A guide robot's head turns 45 degrees each way on this upright shaft, and two cables, 4.5 and 4 mm thick, with slim plugs (USB-C and M8), up to about 12 mm across, must pass through it one after the other. Heights count from the top face of the bearing block. Two ball bearings with 25 mm bores have their inner rings' outer faces at +1.5 and -41.5 mm, with a loose spacer between them. A slotted nut M25x1.5, 7 mm high, clamps from below. A gear wheel with a 25 mm bore, 18 mm long, stands on the upper ring. The head's hub, bored 30 mm and 24 long, reaches from 63 to 87 mm. The head's sheet-metal yoke is screwed onto the hub's top and rests on the shaft's end too, round a 22 mm hole for the cables. Wheel and hub have keyways for 5 x 5 x 14 keys, in line with each other, and a set screw in the hub points at the shaft 69 mm up, a quarter turn clockwise from the keys as seen from above. Peak torque is 4 N m. A hand may press down on the head with 150 N, 25 mm off the axis. 200 a year.

The plugs decide the middle: a 17 mm bore right through. The second plug passes beside the first cable, and the two need 12 + 4.5 = 16.5 mm. Sharp edges at the bore's ends would chafe the cables as the head turns, so both are rounded to 1 mm. Outside, the shaft is 25 mm from its lower end up to 19.5 mm, and just under 30 mm from there to the top. The step does useful work. The nut pulls bearing, spacer, bearing and gear wheel against it in one stack, and no other ring is needed.

It is turned from C45, then milled for two keys and a flat, and blackened. The flat is a pocket 1 mm deep and 8 long, so the set screw also keeps the head from lifting off.

The thin spot is under the lower key. With the seat 3 mm deep, only 1 mm of wall remains over the bore. If I count the tube as slit right through there, 4 N m still makes only about 12 MPa. The off-centre hand adds 150 × 25 = 3.8 N m of bending, which is small too. The thread is 13 mm long and the shaft ends 4 mm below the nut. Overall it is 139.5 mm long.

CAD program (FreeCAD, mm):

```python
"""Neck shaft."""

import FreeCAD as App
import Part
from FreeCAD import Vector

KEY_W = 5
KEY_L = 14
KEY_SUNK = 3
DRIVES = {"fin": dict(d=15, outside=32, width=9, flange=2, ring=20, thick=26, wide=56, pitch=1, neck=20, bore=7, hub_d=56, hub_z=36, hub_l=21,
                      pin=5, stop_r=21.5, swing=105, pins=(-78, 78), km="KM2", nut=(25, 21, 5, 4), bolts=(14, 14), feet=[(-17, -13), (17, -13)]),
          "neck": dict(d=25, outside=37, width=7, flange=1.5, ring=29, thick=40, wide=70, pitch=1.5, neck=30, bore=17, hub_d=72, hub_z=63, hub_l=24,
                       pin=4, stop_r=22.5, swing=50, pins=(0,), km="KM5", nut=(38, 32, 7, 5), bolts=(14, 26), feet=[(-28, -25), (28, -25), (-28, 12), (28, 12)])}


def half_section(points):
    corners = [Vector(x, 0, z) for x, z in points]
    return Part.Face(Part.makePolygon(corners + corners[:1]))


def shaft_profile(kind):
    s = DRIVES[kind]
    r, neck, start, shoulder, end = s["d"] / 2, s["neck"] / 2 - 0.01, -s["thick"] - s["flange"] - 11, s["flange"] + 18, s["hub_z"] + s["hub_l"]
    return [(r - 1, start), (r, start + 1), (r, shoulder), (neck, shoulder), (neck, end - 0.8), (neck - 0.8, end)]


def shaft_flat(kind):
    """For the set screw that keeps the hub on: z of the middle, distance from the axis."""
    return DRIVES[kind]["hub_z"] + 6, DRIVES[kind]["neck"] / 2 - 1


def key_seats(kind):
    """The middles of the floors of the keyways for wheel and hub."""
    s = DRIVES[kind]
    return [Vector(d / 2 - KEY_SUNK, 0, z) for d, z in ((s["d"], s["flange"] + 9), (s["neck"], s["hub_z"] + 10))]


def keyway(seat):
    """A round-ended slot along the shaft, cut outwards from its floor."""
    w, h = KEY_W / 2, (KEY_L - KEY_W) / 2
    a, b, c, d = [seat + Vector(0, y, z) for y, z in ((-w, -h), (w, -h), (w, h), (-w, h))]
    outline = Part.Wire([
        Part.Arc(a, seat + Vector(0, 0, -KEY_L / 2), b).toShape(),
        Part.LineSegment(b, c).toShape(),
        Part.Arc(c, seat + Vector(0, 0, KEY_L / 2), d).toShape(),
        Part.LineSegment(d, a).toShape(),
    ])
    return Part.Face(outline).extrude(Vector(KEY_W, 0, 0))


kind = "neck"

outside, bore = shaft_profile(kind), DRIVES[kind]["bore"] / 2
section = half_section([(bore, outside[0][1]), *outside, (bore, outside[-1][1])])
shaft = section.revolve(Vector(0, 0, 0), Vector(0, 0, 1), 360)
bore_ends = [e for e in shaft.Edges if isinstance(e.Curve, Part.Circle) and abs(e.Curve.Radius - bore) < 1e-6]
shaft = shaft.makeFillet(1, bore_ends)  # the cables rub on the bore's ends

z, r = shaft_flat(kind)
shaft = shaft.cut(Part.makeBox(30, 5, 8, Vector(-15, -r - 5, z - 4)))

for seat in key_seats(kind):
    shaft = shaft.cut(keyway(seat))

result = shaft
Part.show(result)
```
